Background: a robot's implement hitch has a top link, which swings on a pin between two frame plates. That pin is to be designed.

- Frame plates: 10 mm thick, inner faces 140 mm apart, holes 19.3 mm
- Top link eye: in the middle, 44 mm wide, bore 19.3 mm (ISO 730 category 1)
- Loose spacers fill the room on both sides of the eye, with 1 mm of end play in all
- Pull of the link: 5.4 kN steady with the tools down; 5.1 kN with them raised, and then up to 15.4 kN in bumps
- The link swings with every lift and must not be clamped
- Fitted and removed from the sides with hand tools; it must not work loose
- Outdoors, washed with water
- Quantity: 5 a year

The bores fix the diameter, so only the steel can be chosen for strength. The eye loads the pin in the middle of a 150 mm span: 7.7 kN × 64 mm = 493 N·m in bumps, or about 740 MPa in an 18.94 mm shank. S355 would yield. Tempered 42CrMo4, with a yield point near 750 MPa, just holds.

The pin is turned from bar and zinc plated. Its shank is 161 mm long, 1 mm more than the plates measure outside. An M16 lock nut and washer tighten against the shank's shoulder, so the plates and link stay free. The shoulder is narrow, so the nut is only run up snug.

A short land before the thread relief centres the washer. The head is 31 mm in diameter and 10 mm high, with two milled flats 24 mm apart for a spanner while the nut is turned.

CAD program (build123d, mm):

```python
"""Tower pin."""

from collections import namedtuple
from build123d import *

ROCK_PIN = 40
ROCK_L = 200
STOP_L = ROCK_L + 6
YOKE_T = 15
PIN = 20
Category = namedtuple("Category", "lower top mast ball bore ball_w hook_t top_bore top_w")
CAT_1, CAT_2 = Category(22, 19, 460, 44, 22.4, 35, 25, 19.3, 44), Category(28, 25.5, 405, 56, 28.7, 45, 32, 25.7, 51)  # pins and balls of ISO 730 categories 1 and 2N; the second mast is lower than the standard's
PINS = {"Rock pin": (ROCK_PIN, STOP_L + 2 * YOKE_T + 1, 24), "Pivot pin": (PIN, 192, 16), "Ram pin": (PIN, 243, 16), "Barrel pin": (PIN, 51.5, 16),
        "Tower pin": (CAT_1.top, 161, 16), "Rear tower pin": (CAT_2.top, 161, 20)}  # diameter, grip, thread
PIN_HEAD = 10
PIN_FLATS = {PIN: 27, ROCK_PIN: 46, CAT_1.top: 24, CAT_2.top: 32, CAT_2.lower: 36}
LOCK_NUT = {6: (5.2, 7), 8: (6.8, 9.2), 10: (8.4, 11.4), 12: (10.8, 14.4), 16: (14.8, 19.1), 20: (18, 22.8), 24: (21.5, 27.1)}
WASHER = {16: (30, 3), 20: (37, 3), 24: (44, 4)}
COARSE = {6: 1, 8: 1.25, 10: 1.5, 12: 1.75, 14: 2, 16: 2, 20: 2.5, 24: 3}
CUT = Mode.SUBTRACT


def outline(corners, plane=Plane.XY):
    """A sketch through corners (u, v), or (u, v, radius) where they are rounded."""
    if sum(a[0] * b[1] - b[0] * a[1] for a, b in zip(corners, corners[1:] + corners[:1])) < 0:
        corners = corners[::-1]
    with BuildSketch(plane) as sketch:
        Polygon(*[c[:2] for c in corners], align=None)
        for u, v, r in (c for c in corners if len(c) == 3):
            fillet(sketch.vertices().sort_by_distance((u, v, 0))[0], r)
    return sketch.sketch


def pad(w, h, low, high, points=((0, 0),), r=0, plane=Plane.XY, mode=Mode.ADD):
    with BuildSketch(plane.offset(low)) as sketch:
        with Locations(*points):
            RectangleRounded(w, h, r) if r else Rectangle(w, h)
    extrude(sketch.sketch, high - low, mode=mode)


def profile(corners):
    """The half section of a round piece, from corners (diameter, z) or (diameter, z, radius)."""
    return outline([(c[0] / 2, *c[1:]) for c in corners], Plane.XZ)


def pin_thread(name):
    """Diameter, pitch, start and end of a pin's thread."""
    _, grip, thread = PINS[name]
    return thread, COARSE[thread], -grip - WASHER[thread][1] / 2 - 1.5 * COARSE[thread], -grip - WASHER[thread][1] - round(LOCK_NUT[thread][1] + 4)


def head_flats(d):
    """Two flats for a spanner."""
    pad(10, d + 12, 0, PIN_HEAD, [(s * (PIN_FLATS[d] / 2 + 5), 0) for s in (-1, 1)], mode=CUT)


name = "Tower pin"

with BuildPart() as piece:
    d, grip, _ = PINS[name]
    thread, pitch, start, tip = pin_thread(name)
    shank, relief, land = d - 0.06, thread - 1.5 * pitch, start + 1.5 * pitch  # the land centres the washer
    revolve(profile([(0, PIN_HEAD), (d + 10, PIN_HEAD), (d + 12, PIN_HEAD - 1), (d + 12, 0), (shank, 0), (shank, 0.5 - grip), (shank - 1, -grip), (thread, -grip), (thread, land),
                     (relief, land), (relief, start), (thread, start), (thread, tip + 2), (thread - 4, tip), (0, tip)]))
    head_flats(d)

result = piece.part
```
